When a drone hits a wall, its 100 g battery pushes forward with 30 N, 12 mm above the deck, and this piece stops it. It screws to the rear ends of two side frames. From their rear plane, the centre line and the deck, in mm: each end face spans 10.1 to 14.2 out and 9.6 to 16 up, with an M2 thread at 12.15 out, 12.6 up.

It also holds two upright rubber dampers, 10.2 out and 1 ahead of that plane. Each has a 3 mm neck, 1.5 long, that starts at deck level, with a 4.8 flange below. On top of each sits a camera cradle's round eye, 6 across; the damper's nose ends 8.4 up, and all of it moves 1 mm any way. The battery's face must be flat and clear of the eyes. Make 5,000 a year.

The eyes reach 2 mm behind the frames' rear plane and move another 1 mm. So the battery's face lies 3 mm behind that plane, and the stop is a 3 mm wall with a window for each eye. The windows run from 6.1 to 14.3 mm out and up to 9.4 mm, which is eye and nose plus their movement.

Between the frames the wall spans 20.2 mm. In the middle 15 N × 10.1 mm over 17.6 × 3² / 6 mm³ gives 5.7 MPa, so unfilled PA6 is enough and injection moulding gives the shape in one go.

A shelf 1.5 mm thick at deck level carries the dampers. Each eye in it is slit toward the front, 1.5 mm wide, so the soft 3 mm neck squeezes in sideways and stays. Pins from below form these holes. The screws are countersunk, which keeps the battery's side flat.

The model, in CadQuery:

```python
"""Battery stop. Joins the side frames behind, stops the battery, and carries the two upright dampers in its shelf's slit eyes.

x to the right from the centre line, y to the nose, z up. The side frames' rear plane is at y = 9.6, the deck at z = 27.
"""

import cadquery as cq

PLATE_Z, PLATE_T = 25, 2  # height above the floor
DECK = PLATE_Z + PLATE_T
M2_CLEAR = 2.2
SUNK_HOLE = 4
STOP_SCREW = (12.15, 39.6)
DAMPER_NECK = 3
DAMPER_SEAT = 1.5
DAMPER_SLIT = 1.5
SLIT_MOUTH = 3
REAR_DAMPER = (10.2, 10.6)
EYE_R = 3
STOP_Y = 6.6
STOP_T = 3
STOP = [(19.2, DECK), (19.2, 29.5), (17.8, 32), (15.2, 44.6, 0.5), (12.2, 44.6, 0.5), (11.2, 42.4, 1), (8.4, 42.4, 2), (5.2, 44.6, 1)]
STOP_WINDOW, STOP_SHELF_Y = [(6.1, DECK + DAMPER_SEAT), (14.3, DECK + DAMPER_SEAT), (14.3, 36.4, 1), (6.1, 36.4, 1)], 11.8


def both(half):
    """A right half outline and its mirror image."""
    return list(half) + [(-c[0], *c[1:]) for c in reversed(half)]


def pairs(*places):
    """Each place on the right, then on the left."""
    return [(side * p[0], *p[1:]) for p in places for side in (1, -1)]


def prism(base, corners, height):
    """The piece on a workplane with corners (u, v) or (u, v, radius)."""
    body = base.polyline([c[:2] for c in corners]).close().extrude(height)
    for corner in corners:
        if len(corner) == 3:
            u, v, radius = corner
            middle = base.plane.toWorldCoords((u, v, height / 2)).toTuple()
            body = body.edges(cq.selectors.NearestToPointSelector(middle)).fillet(radius)
    return body


def level(z):
    """The workplane of (x, y) at height z."""
    return cq.Workplane("XY", origin=(0, 0, z))


def front(y):
    """The workplane of (x, z) at y; it faces the tail."""
    return cq.Workplane("XZ", origin=(0, y, 0))


def damper_slit(length):
    """The slit from the middle of an eye toward +y, flared where it leaves the piece at this length."""
    return both([(DAMPER_SLIT / 2, 0), (DAMPER_SLIT / 2, length - 0.8), (SLIT_MOUTH / 2, length + 0.2)])


face, r = STOP_Y + STOP_T, EYE_R - 0.05

stop = prism(front(face), both(STOP), STOP_T)
for s in (1, -1):
    stop = stop.cut(prism(front(face), [(s * c[0], *c[1:]) for c in STOP_WINDOW], STOP_T))

shelf = level(DECK).polyline(both([(REAR_DAMPER[0], face - 1), (REAR_DAMPER[0], STOP_SHELF_Y)])).close().extrude(DAMPER_SEAT)
for x, y in pairs(REAR_DAMPER):
    shelf = shelf.union(
        prism(level(DECK), [(x - r, face - 1), (x + r, face - 1), (x + r, y + r, r - 0.05), (x - r, y + r, r - 0.05)], DAMPER_SEAT)
    )
for x, y in pairs(REAR_DAMPER):
    shelf = shelf.cut(cq.Workplane("XY", origin=(x, y, DECK)).polyline(damper_slit(r)).close().extrude(DAMPER_SEAT))
stop = stop.union(shelf)

for s in (1, -1):
    stop = stop.union(
        level(DECK)
        .polyline([(s * 15.2, face), (s * 18.4, face), (s * 15.6, face + 3), (s * 15.2, face + 3)])
        .close()
        .workplane(offset=9)
        .polyline([(s * 15.2, face), (s * 16.4, face), (s * 16, face + 0.4), (s * 15.2, face + 0.4)])
        .close()
        .loft(ruled=True)
    )

stop = stop.cut(level(DECK).pushPoints(pairs(REAR_DAMPER)).circle(DAMPER_NECK / 2).extrude(DAMPER_SEAT))
stop = stop.copyWorkplane(front(STOP_Y)).pushPoints(pairs(STOP_SCREW)).cskHole(M2_CLEAR, SUNK_HOLE, 90)

result = stop
```
